Design a folding propeller blade for a spraying drone. Two form a propeller that turns anticlockwise, seen from above. 1,200 are needed a year.

- The blade pivots 31 mm from the rotor's axis, on a 7.9 mm steel sleeve.
- Flat washers, 18 mm across, lie above and below its root. The gap between them is 9.2 mm.
- At the root's height, the hub's middle block is 20 mm wide and ends 18.6 mm from the rotor's axis. The root must turn past it, and its side stops against it when the blade is folded.
- A 12 × 2 mm O-ring on the upper side must give enough friction to keep the blade where it is put.
- The neighbouring rotor's axis is 875 mm away, so the tip stays within 400 mm of its own.
- The propeller gives 72 N at about 2,900 rpm for 2.65 N m, and up to 136 N at about 4,000 rpm.
- Spray, grit and sun reach it. Blades get broken, so all must be alike in shape and mass.

The twisted shape, repeated alike 1,200 times a year, calls for injection moulding. PA6-GF30 is stiff and strong enough for a thin blade.

The blade reaches 350 mm from its pivot, 381 mm from the rotor's axis. It is widest near 84 mm, at 63 mm. Twist falls from 22° there to 10° at the tip.

At 4,000 rpm a blade of about 60 g, centred 170 mm out, pulls 0.06 × 0.17 × 419² = 1.8 kN. The root is therefore 24 mm wide and 9 mm thick. On the sleeve that is 25 MPa. The root's round end, 12 mm from the pivot, passes the hub's block with 0.4 mm to spare.

So thick a root would sink and hold voids, so it is cored from below, leaving about 3.3 mm of skin on top, but only 2 mm under the O-ring's groove. Three inner ribs run along the pull, and seven small cores round the eye leave spokes between them. Fatigue there must be tested.

A groove 1.3 mm deep squeezes the O-ring by a quarter. The 8.1 mm bore turns freely.

CAD program (build123d, mm):

```python
"""CCW blade. The origin is on the pivot's axis, halfway up the root; x points to the tip, and z up."""

import functools
import math
from build123d import *

LOW = (Align.CENTER, Align.CENTER, Align.MIN)
ROOT_WIDTH = 24
ROOT_THICK = 9
ROOT_SEAT = 12
BLADE_DRAFT = 1.5
ROOT_LENGTH = 26  # past the seat of its washers, the root runs out inside the aerofoil as a wedge
ROOT_BORE = 8.1
RING_GROOVE = (17, 11.6)
RING_DEPTH = 1.3
BLADE_ROWS = [(6, 10, 10, 0, 8.4, 0), (18, 12, 13, 1.5, 8.4, 0), (29, 14, 18, 9, 7.6, 0.2), (44, 18, 27, 17, 6.4, 0.6), (62, 23, 36, 21, 5.2, 1), (84, 24, 39, 22, 4.5, 1.5),
              (118, 23, 38, 21, 4, 2), (160, 21, 34, 18, 3.8, 2), (206, 18, 29, 15.5, 3.4, 2), (253, 15, 24, 13, 3, 2), (295, 13, 19, 11.5, 2.6, 2),
              (323, 11, 15, 10.5, 2.3, 2), (337, 9, 13, 10, 2.1, 3), (345, 5, 12, 10, 1.9, 6), (350, 0, 11, 10, 1.7, 9.5)]  # span, lead, trail, twist, thickness, rise
TRAILING_EDGE = 0.9
BLADE_SKIN = 3.3  # the thick root is cored out from below, between ribs that run with the pull
CORE_PINS, CORE_PIN_D, CORE_PIN_R, CORE_PIN_STEP = 7, 2, 8.2, 35  # they core the eye, and leave spokes of full height between them
CORE_LANES, CORE_PITCH, CORE_RIB, CORE_END, CORE_SWEEP = [(-1.5, 5), (-0.5, 7), (0.5, 7), (1.5, 5)], (5.2, 7.4), 3.2, 78, 2  # each lane's place and start; the pitch at both ends


def sin(angle):
    return math.sin(math.radians(angle))


def cos(angle):
    return math.cos(math.radians(angle))


def tan(angle):
    return math.tan(math.radians(angle))


def tube(d, bore, length):
    with BuildPart() as part:
        Cylinder(d / 2, length, align=LOW)
        Cylinder(bore / 2, length, align=LOW, mode=Mode.SUBTRACT)
    return part.part


def blade_point(row, along, over):
    """A point of that section: along runs from the leading edge (0) to the trailing edge (1), over is the height above the camber line, square to the chord."""
    span, lead, trail, twist, thick, rise = row
    camber = 0.035 * max(lead + trail - 2 * BLADE_ROWS[1][1], 0) * 4 * along * (1 - along)
    y, z = lead - along * (lead + trail), camber + over
    return Vector(span, y * cos(twist) - z * sin(twist), rise + y * sin(twist) + z * cos(twist))


def blade_section(row):
    stations = [1 - cos(angle) for angle in range(0, 91, 10)]
    half = [TRAILING_EDGE / 2 * t + (row[4] - 0.35 * TRAILING_EDGE) * 1.3 * math.sqrt(t) * (1 - t) for t in stations]
    points = [blade_point(row, t, h) for t, h in zip(stations, half)][::-1] + [blade_point(row, t, -h) for t, h in zip(stations[1:], half[1:])]
    skin = Edge.make_spline(points, parameters=list(range(len(points))))
    return Wire([skin, Edge.make_line(points[-1], points[0])])


def blade_rows():
    """The rows at gentle steps, on smooth curves through the given ones."""
    curves = [Edge.make_spline([Vector(row[0], row[k], row[k + 1]) for row in BLADE_ROWS], parameters=[row[0] for row in BLADE_ROWS], scale=False) for k in (1, 3, 4)]
    spans = [*range(BLADE_ROWS[0][0], 100, 9), *range(110, 310, 18), *range(320, 340, 7), *range(BLADE_ROWS[-1][0] - 9, BLADE_ROWS[-1][0] + 1, 3)]
    points = [[Vector(curve.geom_adaptor().Value(span)) for curve in curves] for span in spans]
    return [(span, a.Y, a.Z, b.Y, b.Z, c.Z) for span, (a, b, c) in zip(spans, points)]


def blade_root():
    with BuildPart() as root:
        for z in (-ROOT_THICK / 2, 0, ROOT_THICK / 2):
            draft = abs(z) * tan(BLADE_DRAFT)
            with BuildSketch(Plane.XY.offset(z)):
                Circle(ROOT_WIDTH / 2 - draft)
                Rectangle(ROOT_LENGTH + 1, ROOT_WIDTH - 2 * draft, align=(Align.MIN, Align.CENTER))
        loft(ruled=True)
        with BuildSketch(Plane.XZ):
            half = [(-ROOT_WIDTH, ROOT_THICK / 2), (ROOT_SEAT, ROOT_THICK / 2)]
            Polygon(*[(x, -z) for x, z in half], (ROOT_LENGTH, 0), *half[::-1], align=None)
        extrude(amount=ROOT_WIDTH, both=True, mode=Mode.INTERSECT)
    return root.part


def ring_groove():
    return Pos(0, 0, ROOT_THICK / 2 - RING_DEPTH) * tube(*RING_GROOVE, RING_DEPTH)


@functools.cache
def solid_blade():
    with BuildPart() as blade:
        add(blade_root())
        add(Solid.make_loft([blade_section(row) for row in blade_rows()]))
    return blade.part


@functools.cache
def blade_cores():
    """The steel that reaches up into the root, to one skin under its top."""
    fan, draft = (CORE_PINS - 1) * CORE_PIN_STEP, ROOT_THICK * tan(BLADE_DRAFT)
    with BuildPart() as cores:
        for lane, start in CORE_LANES:
            for z, grow in ((-ROOT_THICK, draft), (ROOT_THICK, -draft)):
                with BuildSketch(Plane.XY.offset(z)) as plan:
                    ends = [(start - grow, lane * CORE_PITCH[0], CORE_PITCH[0]), (CORE_END + grow, CORE_SWEEP + lane * CORE_PITCH[1], CORE_PITCH[1])]
                    Polygon(*[(x, y + side * ((pitch - CORE_RIB) / 2 + grow)) for side in (-1, 1) for x, y, pitch in ends[::-side]], align=None)
                    fillet(plan.vertices().group_by(Axis.X)[-1], 1.5 + grow)
            loft(ruled=True)
        with PolarLocations(CORE_PIN_R, CORE_PINS, 180 - fan / 2, fan, endpoint=True):
            Cone(CORE_PIN_D / 2 + draft, CORE_PIN_D / 2 - draft, 2 * ROOT_THICK)
        add(Pos(0, 0, -BLADE_SKIN) * solid_blade(), mode=Mode.INTERSECT)
    return cores.part


@functools.cache
def make_ccw_blade():
    with BuildPart() as blade:
        add(solid_blade())
        add(blade_cores(), mode=Mode.SUBTRACT)
        add(ring_groove(), mode=Mode.SUBTRACT)
        Cylinder(ROOT_BORE / 2, 2 * ROOT_THICK, mode=Mode.SUBTRACT)
    return blade.part


result = make_ccw_blade()
```
